Design the short shaft that takes a belt pulley's torque into the reducer of a robot's wrist.

Distances run outward from the wrist's middle plane.

- Reducer input: a D-shaped bore of 10 mm from 26 to 47.5, its flat 4.2 mm from the axis.
- Bearings: two of 12 x 24 x 6, at 52 to 58 and 64 to 70. Their inner rings are 15.8 mm outside.
- A lip seal for a 12 mm shaft lies between them.
- Pulley: 12 mm bore, 70 to 88, resting on the outer bearing's inner ring. Its 4 mm key lies from 72 to 86 with its top 7.5 mm from the axis.
- Peak torque 8 N m, reversing, at up to 2,450 rpm. The belt pulls sideways with 400 N at 82.5.
- The shaft must not wander along its axis.
- Grease on the reducer's side.
- 200 a year.

The belt pulls outside both bearings, so bending is greatest at the outer one. The lever is 82.5 - 67 = 15.5 mm, and 400 N there give 37 MPa in a 12 mm shaft. The 10 mm stub sees about 41 MPa of shear at 8 N m, somewhat more beside the flat. Both reverse constantly, and there are sharp corners at key seat and collar. 42CrMo4 gives them ample room.

A collar 15 mm across and 2 long rests on the inner bearing. It is smaller than that bearing's inner ring, so it cannot rub on the outer one. With the pulley fixed against the other bearing, the shaft is held both ways.

The stub starts at 30, 4 mm short of the bore's floor, and its flat runs to 48, just past the reducer's input. The key seat is 2.5 mm deep and has round ends, so the key stays put.

It is turned, then key seat and flat are milled. Last, the 12 mm length is plunge-ground, without feed along the axis: the bearings need close seats, and the fine spiral that turning leaves could pump grease past the seal's lip.

CAD program (CadQuery, mm):

```python
"""Bend shaft."""

import cadquery as cq

LEAD = 0.5  # lead-in chamfer

# a parallel key DIN 6885: the key's width, and its top from the axis
BELT_KEY, BELT_KEY_TOP = 4, 7.5
SHAFT_R, SHAFT_END, STUB_R, COLLAR_R, FLAT = 6, 88, 5, 7.5, 0.8
J5_INNER, J5_TIP = 52, 30
BELT_KEY_Z = (72, 86)


def shaft_profile(inner, tip):
    return [(0, tip), (STUB_R - 0.005, tip), (STUB_R - 0.005, inner - 2), (COLLAR_R, inner - 2), (COLLAR_R, inner), (SHAFT_R, inner), (SHAFT_R, SHAFT_END), (0, SHAFT_END)]


def key_shape(key, key_top, span):
    """A key, standing on its seat's floor."""
    floor = cq.Plane(origin=(key_top - key, 0, sum(span) / 2), xDir=(0, 0, 1), normal=(1, 0, 0))
    return cq.Workplane(floor).slot2D(span[1] - span[0], key).extrude(key)


def input_shaft(inner, tip):
    shaft = (
        cq.Workplane("XZ")
        .polyline(shaft_profile(inner, tip))
        .close()
        .revolve(360, (0, 0, 0), (0, 1, 0))
        .faces("<Z or >Z")
        .edges()
        .chamfer(LEAD)
    )
    shaft = shaft.cut(key_shape(BELT_KEY, BELT_KEY_TOP, BELT_KEY_Z))
    # drives the reducer's D-shaped bore
    flat = (
        cq.Workplane("XY", origin=(STUB_R - FLAT + 2, 0, tip))
        .rect(4, 2 * SHAFT_R)
        .extrude(inner - 4 - tip)
    )
    return shaft.cut(flat)


result = input_shaft(J5_INNER, J5_TIP)
```
